This is the main body of a small indoor robot, 20 a year. Datum: the floor under its middle, x rearward, z up. Four gearmotors seat at y = ±68.1 mm, facing outward, with axles at x = ±97.5, z = 48.5. Each has a 12 mm boss, 6.5 long, and six M3 threads on a 31 mm circle centred 7 mm above the axle. The wheels' inner faces are at y = ±83.5. On top, at z = 85, a deck takes M4 screws at x = 32, y = ±25.5, a circuit board stands on M3 posts at x = 64 and 136, y = -11 and 27, and 3 kg of instruments are screwed down around x = -76. A rear plate at x = 145 takes M3 screws at y = ±45, z = 61 and 74. A removable floor bracket takes M3 screws through the sides at x = ±23.5, z = 42. Nothing may hang below z = 30.

The body must hold four motor faces square and carry 30 N on top, so I fold it from one 1.9 mm sheet of aluminium 5052, laser-cut and powder-coated. The side walls are the motor mounts: a 12.4 mm hole takes each boss, with six 3.4 mm holes round it. The walls end at z = 33. The nose slopes 16 mm at 45 degrees. Its two side tabs are tapped M3 and screwed to the side walls, which ties the front corners without welding.

Screws that are undone in service get clinch nuts, in 4.2 mm holes for the rear plate and 5.4 mm holes for the deck. Instruments use M3 and M4 threads cut straight into the sheet. An M4 thread has only 1.9/0.7 = 2.7 turns there, so it suits light tightening. The six holes at x = -128, two of them M4 threads, end only 0.4 mm from the nose bend, and folding would pull them oval if the laser cut them in the flat sheet. So I have them drilled after folding: 4 mm for the four plain ones, 3.3 mm and then tapped for the two at y = ±47. The model below shows the finished body, with threads at their nominal diameter, so these six are deleted from the flat pattern before it goes to the laser. Windows in the top pass cables, and slots in the side walls vent the inside.

The part in FreeCAD (millimetres):

```python
"""Shell."""

import FreeCAD as App
import Part
from FreeCAD import Vector
from math import cos, radians, sin, tan

SIDES = (-1, 1)
CLEAR_M3 = 3.4
WHEELBASE = 195
WHEEL_R = 48.5
SHEET, BEND_R = 1.9, 1.9
BEND_OUT = BEND_R + SHEET
SHELL_FRONT, SHELL_REAR, SHELL_HALF, SHELL_TOP, SHELL_BOTTOM = -148, 145, 70, 85, 33
NOSE, NOSE_ANGLE = 16, 45
NOSE_SETBACK = BEND_OUT * tan(radians(NOSE_ANGLE / 2))
WALL_INSIDE = SHELL_HALF - SHEET
FLAP_HALF = WALL_INSIDE - BEND_OUT
TOP_FRONT, TOP_REAR = SHELL_FRONT + NOSE + NOSE_SETBACK, SHELL_REAR - BEND_OUT
CORNER_RELIEF = 1
TAB_LENGTH, TAB_HEIGHT = 14, 13
NOSE_SCREW = (-140.5, 39)  # through the side wall, into an M3 thread of the tab
CLINCH_HOLE, COLUMN_HOLE = 4.2, 5.4  # self-clinching nuts M3 and M4
BRACKET_SCREW_X, WALL_HOLE_Z = 23.5, (42, 58, 74)
REAR_SCREWS = [(s * 45, z) for s in SIDES for z in (61, 74)]
TOP_OPENINGS = [*[(-76, s * 40, 64, 20, 10) for s in SIDES], *[(13, s * 41, 30, 14, 7) for s in SIDES],
                *[(66, s * 42, 68, 20, 5) for s in SIDES], (54, 0, 9, 56, 4.5), (-3, 0, 2, 56, 1), (13, 0, 2, 56, 1)]
TOP_HOLES = [*[(x, s * 60, 4) for x in (-84, -68, -52) for s in SIDES], *[(x, y, 3.4) for x in (-29, -19) for y in (15, -34)],
             *[(-48, s * 24, 4) for s in SIDES], *[(-54, s * 20, 2.5) for s in SIDES], *[(-124, s * 28, 2.5) for s in SIDES]]
# The holes at x = -128, here and in TOP_THREADS, are not for the laser: drilled after folding, 4 if plain, 3.3 and tapped if M4
NOSE_HOLES = [(-128, s * y, 4) for y in (16, 24) for s in SIDES]
TOP_THREADS = [(x, s * y, d) for x, y, d in ((-122.5, 60, 4), (-128, 47, 4), (-84, 12, 3), (-38, 12, 3), (-10, 24, 4), (-6, 47, 4), (21, 24, 3), (30, 56, 4)) for s in SIDES]
FRONT_HOLES = [(0, 50, 9), *[(s * y, z, 3.4) for y in (16, 45) for z in (42, 58) for s in SIDES]]
VENT_X, VENT_WIDTH, VENT_Z, VENT_BAR_Z, VENT_BREAK = 11.7, 5, (38.5, 76.5), 57.5, 64
SHAFT_OFFSET = 7
FACE_CIRCLE = 31
FACE_HOLES = [(FACE_CIRCLE / 2 * cos(radians(a)), SHAFT_OFFSET + FACE_CIRCLE / 2 * sin(radians(a))) for a in range(0, 360, 60)]
BOSS_HOLE = 12.4
COLUMNS = [(32, s * 25.5) for s in SIDES]
POWER_AT = (100, 12)
POWER_HOLES = [(a * 36, y) for a in SIDES for y in (-23, 15)]
POWER_POSTS = [(POWER_AT[0] + x, POWER_AT[1] + y) for x, y in POWER_HOLES]

XZ = App.Rotation(Vector(1, 0, 0), 90)
YZ = App.Rotation(Vector(1, 1, 1), 120)


def placed(shape, at, rotation=App.Rotation()):
    return shape.transformed(App.Placement(Vector(*at), rotation).toMatrix())


def rod(d, at, direction=(0, 0, 1)):
    """A cylinder as long as the sheet is thick."""
    return Part.makeCylinder(d / 2, SHEET, Vector(*at), Vector(*direction))


def outline(corners):
    """A flat face with corners (x, y, radius), sharp where the radius is 0."""
    points = [Vector(x, y, 0) for x, y, r in corners]
    bends = []
    for i, (x, y, r) in enumerate(corners):
        p = points[i]
        if r == 0:
            bends.append((p, p, p))
            continue
        u = (points[i - 1] - p).normalize()
        v = (points[(i + 1) % len(points)] - p).normalize()
        half = u.getAngle(v) / 2
        middle = p + (u + v).normalize() * (r / sin(half) - r)
        bends.append((p + u * (r / tan(half)), middle, p + v * (r / tan(half))))
    edges = []
    for i, (start, middle, end) in enumerate(bends):
        last = bends[i - 1][2]
        if (start - last).Length > 1e-6:
            edges.append(Part.LineSegment(last, start).toShape())
        if corners[i][2] > 0:
            edges.append(Part.Arc(start, middle, end).toShape())
    return Part.Face(Part.Wire(edges))


def opening(x, y, length, width, r):
    """A slot or a window with round corners."""
    a, b = length / 2, width / 2
    return outline([(x - a, y - b, r), (x + a, y - b, r), (x + a, y + b, r), (x - a, y + b, r)])


def folded(points):
    """The section of a folded sheet whose outside runs through the points, turning right at each."""
    points = [Vector(x, y, 0) for x, y in points]
    normals = [(b - a).normalize().cross(Vector(0, 0, 1)) for a, b in zip(points, points[1:])]
    shifts = [normals[0], *[(m + n) * (1 / (1 + m.dot(n))) for m, n in zip(normals, normals[1:])], normals[-1]]
    inside = [p + s * SHEET for p, s in zip(points, shifts)]
    bent = [0, *[1] * (len(points) - 2), 0]
    outer = [(p.x, p.y, b * BEND_OUT) for p, b in zip(points, bent)]
    inner = [(p.x, p.y, b * BEND_R) for p, b in zip(inside, bent)]
    return outline(outer + inner[::-1])


def top_cutouts():
    """What the laser cuts in the shell's top."""
    z = SHELL_TOP - SHEET
    windows = [placed(opening(*size).extrude(Vector(0, 0, SHEET)), (0, 0, z)) for size in TOP_OPENINGS]
    holes = [rod(d, (x, y, z)) for x, y, d in [*TOP_HOLES, *[(*p, CLEAR_M3) for p in POWER_POSTS]]]
    return windows + holes


def side_vent():
    """The H-shaped vent of a side wall, in x and z."""
    low, high = VENT_Z
    inner, outer = VENT_X - VENT_WIDTH / 2, VENT_X + VENT_WIDTH / 2
    bar_low, bar_high = VENT_BAR_Z - VENT_WIDTH / 2, VENT_BAR_Z + VENT_WIDTH / 2
    return [
        outline([(-outer, low, 2), (-inner, low, 2), (-inner, bar_low, 3), (inner, bar_low, 3), (inner, low, 2), (outer, low, 2),
                 (outer, high, 2), (inner, high, 2), (inner, bar_high, 3), (-outer, bar_high, 2)]),
        opening(-VENT_X, (VENT_BREAK + high) / 2, VENT_WIDTH, high - VENT_BREAK, 2),
    ]


def side_wall():
    """A side wall below its bend, in x and z."""
    top, shoulder = SHELL_TOP - BEND_OUT, SHELL_TOP - BEND_OUT - CORNER_RELIEF
    slope_end = SHELL_TOP - NOSE
    x0, x1 = TOP_FRONT + CORNER_RELIEF, TOP_REAR - CORNER_RELIEF
    wall = outline([(SHELL_FRONT, SHELL_BOTTOM, 2), (SHELL_REAR, SHELL_BOTTOM, 2), (SHELL_REAR, shoulder, 0), (x1, shoulder, 0), (x1, top, 0), (x0, top, 0), (x0, shoulder, 0),
                    (SHELL_FRONT + shoulder - slope_end, shoulder, 0), (SHELL_FRONT, slope_end, 0)])
    cuts = [vent.extrude(Vector(0, 0, SHEET)) for vent in side_vent()]
    cuts += [rod(4, (s * BRACKET_SCREW_X, z, 0)) for s in SIDES for z in WALL_HOLE_Z[1:]]
    cuts += [rod(CLEAR_M3, (x, z, 0)) for x, z in [NOSE_SCREW, *[(s * BRACKET_SCREW_X, WALL_HOLE_Z[0]) for s in SIDES]]]
    for s in SIDES:  # motor seats
        x, z = s * WHEELBASE / 2, WHEEL_R
        cuts.append(rod(BOSS_HOLE, (x, z, 0)))
        cuts += [rod(CLEAR_M3, (x + dx, z + dz, 0)) for dx, dz in FACE_HOLES]
    return wall.extrude(Vector(0, 0, SHEET)).cut(cuts)


spine = folded([(SHELL_FRONT, SHELL_BOTTOM), (SHELL_FRONT, SHELL_TOP - NOSE), (SHELL_FRONT + NOSE, SHELL_TOP), (SHELL_REAR, SHELL_TOP), (SHELL_REAR, SHELL_BOTTOM)])
shoulder = SHELL_TOP - BEND_OUT - CORNER_RELIEF
arch = folded([(-SHELL_HALF, shoulder), (-SHELL_HALF, SHELL_TOP), (SHELL_HALF, SHELL_TOP), (SHELL_HALF, shoulder)])
tip = SHELL_FRONT + TAB_LENGTH
tabs = folded([(tip, -WALL_INSIDE), (SHELL_FRONT, -WALL_INSIDE), (SHELL_FRONT, WALL_INSIDE), (tip, WALL_INSIDE)])
wall = side_wall()

shell = placed(spine.extrude(Vector(0, 0, 2 * FLAP_HALF)), (0, FLAP_HALF, 0), XZ)
shell = shell.multiFuse([
    placed(arch.extrude(Vector(0, 0, TOP_REAR - TOP_FRONT - 2 * CORNER_RELIEF)), (TOP_FRONT + CORNER_RELIEF, 0, 0), YZ),
    placed(tabs.extrude(Vector(0, 0, TAB_HEIGHT)), (0, 0, SHELL_BOTTOM)),
    *[placed(wall, (0, y, 0), XZ) for y in (-WALL_INSIDE, SHELL_HALF)],
]).removeSplitter()

cuts = top_cutouts()
cuts += [rod(d, (x, y, SHELL_TOP - SHEET)) for x, y, d in NOSE_HOLES + TOP_THREADS]
cuts += [rod(COLUMN_HOLE, (x, y, SHELL_TOP - SHEET)) for x, y in COLUMNS]
cuts += [rod(d, (SHELL_FRONT, y, z), (1, 0, 0)) for y, z, d in FRONT_HOLES]
cuts += [rod(CLINCH_HOLE, (SHELL_REAR, y, z), (-1, 0, 0)) for y, z in REAR_SCREWS]
cuts += [rod(3, (NOSE_SCREW[0], s * WALL_INSIDE, NOSE_SCREW[1]), (0, -s, 0)) for s in SIDES]

result = shell.cut(cuts)
Part.show(result)
```
